- Cools the motor driver chip on a small circuit board that stands on its long edge. Expect up to 0.4 W while a motor is stalled.
- Board: 22 mm long, 18 high. Datum: its component face and its rear end.
- Chip: centred 12.4 from the rear end and at mid-height, top 1.6 above the face. An adhesive thermal pad, 4 x 5 x 0.5, goes on it and is the only fixing above the foam that the board stands on.
- Capacitors reach 6 from the rear end and stand 11 tall.
- Leads 1.2 thick lie flat on the board and leave at the front end, under this part.
- A twin assembly faces this one; the plane between them is 16.3 from the component face. A supply lead, 1.2 thick, runs along that plane near mid-height.
- Two a year.

Two pieces a year do not justify a section of their own, so I saw 18 mm lengths from a stock aluminium profile and have them anodised black. At the board's full height, the sink stands on the foam too and takes weight off the thermal pad.

It is 15 mm long: flush with the board's front end and 1 mm clear of the capacitors. The flat base sits 2.1 above the board, so the 1.2 leads pass beneath it. Its depth of 13 ends 1.2 short of the middle plane, which leaves 2.4 to the twin and 0.6 on each side of the supply lead.

Seven fins, 1.1 thick, rise 10.5 from a 2.5 base. They stand upright, open at the top. Their sides give 14 x 10.5 x 18 = 2,650 mm². At 10 W/m²K, 0.4 W warms them by about 15 K; the gaps are only 1.2 wide, so the real figure will be higher and needs a test.

CAD program (build123d, mm):

```python
"""Heat sink. Origin on the middle of the base's underside, 14.5 from the board's rear end and 2.1 above its component face;
x toward the board's front end, y along the fins, z away from the board."""

from build123d import *

BOARD_H = 18
SINK_L, SINK_DEPTH, SINK_BASE, FINS, FIN_T = 15, 13, 2.5, 7, 1.1


def sink_section():
    """Corners of the heat sink's extruded section: across the fins, and up from the base."""
    pitch, corners = (SINK_L - FIN_T) / (FINS - 1), [(-SINK_L / 2, 0), (SINK_L / 2, 0)]
    for k in range(FINS):
        x = SINK_L / 2 - k * pitch
        corners += [(x, SINK_BASE), (x, SINK_DEPTH), (x - FIN_T, SINK_DEPTH), (x - FIN_T, SINK_BASE)]
    return corners[:2] + corners[3:-1]


with BuildPart() as sink:
    with BuildSketch(Plane.XZ):
        Polygon(*sink_section(), align=None)
    extrude(amount=BOARD_H / 2, both=True)

result = sink.part
```
